The lower shaft of a rover's digging chains hangs in two bearing blocks that slide along the undersides of two bars. To tighten the chains, something fixed to each bar must push its bearing block along and hold it there. Distances run up the bar from the shaft's axis.

- Bar: 20 mm wide, with an M5 nut slot along the middle of its underside.
- Bearing block: its foot ends at 35.5 mm and is 6 mm thick, flat on the bar.
- The push comes from a bought M5 × 25 hexagon screw with a jam nut. Its head, 3.5 mm high, bears on the foot.
- Adjustment: 10 mm toward the shaft.
- A crossbar under the bar begins at 110 mm.
- Chain pull: up to 1,100 N at each block, when a scoop jams.
- Dust and knocks from stones; set with hand tools.
- Two a year.

A jack screw needs a thread in line with the bearing's foot and a firm hold on the slot. A short piece of 6061-T6 flat bar gives both: sawn, then drilled and tapped in a jig.

The bar is 10 mm thick, which puts the screw 5 mm from the slotted face, so that it pushes on the 6 mm foot and not under it. Its 20 mm width matches the bar above.

The M5 thread is 22 mm deep. At the slack setting the head's face stands 11 mm out, which leaves room for head and jam nut, and 17.5 mm of screw is engaged. After the full 10 mm of adjustment 7.5 mm remains, one and a half diameters.

Two 5.5 mm holes, 32 and 47 mm from the threaded end, clear the thread and take screws into slot nuts. Two screws keep the block straight. At 54 mm long it ends at 100.5 mm, short of the crossbar.

CAD program (build123d, mm):

```python
"""Tension block. x runs up the bar from the block's threaded lower end, which lies 46.5 mm from the shaft's axis; the push screw stands out of that end, with its head on the bearing block's foot."""

from build123d import *

CELL = 20
CLEAR = {3: 3.4, 4: 4.5, 5: 5.5, 8: 9}  # ISO 273 medium
PUSH_THREAD = 22
TENSION_T = 10
TENSION_L = 54
TENSION_HOLES = (32, 47)


def drill(spots, d, along, length):
    """Holes in the part at hand, each with its middle at a spot."""
    with Locations(*[Plane(spot, z_dir=along) for spot in spots]):
        Cylinder(d / 2, length, mode=Mode.SUBTRACT)


with BuildPart() as block:
    Box(TENSION_L, CELL, TENSION_T, align=(Align.MIN, Align.CENTER, Align.CENTER))
    drill([(x, 0, 0) for x in TENSION_HOLES], CLEAR[5], (0, 0, 1), TENSION_T)
    drill([(0, 0, 0)], 5, (1, 0, 0), 2 * PUSH_THREAD)

result = block.part
```
